- Ends a robot's forearm tube and carries the first wrist joint, which a technician must be able to take off.
- Datum: mating face z = 0, positive toward the tube.
- Forearm tube: 6061-T6, 85 mm outside, ends at z = 13, bored to 80 mm for 9 mm. It stays joined for life.
- Wrist housing, on the negative side: 89 mm outside at its port, socket 74 mm across and 9 mm deep. Six M4 × 10 screws come in radially at z = −4.3, every 60° from x, with heads seated at radius 39.4 mm.
- A keyway in the housing, 4.04 mm wide and 6 mm deep, lies at 90°, for a 4 × 10 mm pin.
- A rubber band covers the seam from z = −8.3 to 1.2, at 87.4 mm diameter.
- A wire bundle with plugs passes through; they need 10 mm.
- Worst load: 130 N m of bending, when the wrist's brake catches.
- Quantity: 4,000 a year.

Bending has to pass through six small radial screws. At radius 37 mm the worst-placed one sees 2 × 130 / (6 × 0.037) = 1.2 kN, so the threads need depth. The spigot is therefore a heavy ring, from 48 mm bore to 73.9 mm outside and 8 mm long. It holds M4 threads 9 mm deep, with room for the drill's point, and the bore still passes the plugs easily.

A 4 mm pin, pressed 6 mm into the spigot at 90°, lets the wrist go on one way only.

On the other side a 79.9 mm plug, 8 mm long, centres the tube for welding, so the part is 6061-T6 like the tube. Behind the spigot the bore opens to 73 mm, to save weight. The outside drops from 90 to 85 mm within 12 mm of the face.

It is turned, welded in, and only then finished at face, spigot and holes, so that the wrist sits true to the forearm's other end.

The part in OpenSCAD (millimetres):

```openscad
// Wrist adapter.

$fn = 96;

PITCH = 0.7;  // M4
LEAD_IN = 0.5;
SEAM_SLIP = 0.04;
KEY_D = 4;
KEY_DEPTH = 6;
KEY_BACK = 3.5;
BAND_SUNK = 1.3;
WRIST_BAND_W = 9.5;
WRIST_BAND_SEAT = 8.3;
WRIST_SPIGOT = 8;
WRIST_SCREWS = 6;
WRIST_SCREW = 4;
WRIST_SCREW_BACK = 4.3;

r = 45;  // housing
seat_r = r - BAND_SUNK;
spigot_r = 37;

FOREARM_R = 42.5;
TUBE_WALL = 3;
TUBE_PLUG = 8;
PLUG_PLAY = 0.05;
SEAT_WALL = 2.5;

// WRIST_ADAPTER
collar = 4;
cone = 9;
end = 13;
blend = 12;

WRIST_THREAD = 9;


// Down from z = 0. Its drill runs on beyond it, and ends in a 140 degree point.
module blind_hole(d, depth, drill, beyond) {
    core = drill / 2;
    bottom = depth + beyond;
    rotate_extrude()
        polygon([
            [0, 0], [d / 2, 0], [d / 2, -depth], [core, -depth],
            [core, -bottom], [0, -bottom - core * tan(20)]
        ]);
}

module reamed(d, depth)
    blind_hole(d, depth, round((d - 0.2) * 10) / 10, 0.6);

module tapped(d, depth)
    blind_hole(d, depth, d - PITCH, 2 * PITCH);

// A place on a cylinder about z, with its own z pointing outward.
module radial(angle, r, z)
    rotate([0, 0, angle]) translate([r, 0, z]) rotate([0, 90, 0]) children();

// The key's hole and radial threads.
module spigot_holes() {
    radial(90, spigot_r, -KEY_BACK) reamed(KEY_D - 0.02, KEY_DEPTH);
    for (angle = [0 : 360 / WRIST_SCREWS : 359])
        radial(angle, spigot_r, -WRIST_SCREW_BACK) tapped(WRIST_SCREW, WRIST_THREAD);
}

// The concave round between the cone and the tube's outside, from the cone up.
function tube_end_blend(steps = 16) =
    let (turn = atan2(r - FOREARM_R, cone - collar),
         x = FOREARM_R + blend,
         z = cone + blend * tan(turn / 2))
    [for (k = [0 : steps])
        let (a = 180 + turn * (1 - k / steps))
        [x + blend * cos(a), z + blend * sin(a)]];

module tube_end() {
    male_r = spigot_r - SEAM_SLIP;
    band = WRIST_BAND_W - WRIST_BAND_SEAT;
    plug = FOREARM_R - SEAT_WALL - PLUG_PLAY;
    wide = FOREARM_R - 2 * TUBE_WALL;
    narrow = spigot_r - 13;

    outside = concat(
        [[male_r - LEAD_IN, -WRIST_SPIGOT], [male_r, LEAD_IN - WRIST_SPIGOT], [male_r, 0],
         [seat_r, 0], [seat_r, band], [r, band], [r, collar]],
        tube_end_blend(),
        [[FOREARM_R, end], [plug, end],
         [plug, end + TUBE_PLUG - LEAD_IN], [plug - LEAD_IN, end + TUBE_PLUG]]
    );
    inside = [
        [wide, end + TUBE_PLUG], [wide, 3], [narrow, 0],
        [narrow, LEAD_IN - WRIST_SPIGOT], [narrow + LEAD_IN, -WRIST_SPIGOT]
    ];

    rotate_extrude($fn = 360) polygon(concat(outside, inside));
}

difference() {
    tube_end();
    spigot_holes();
}
```
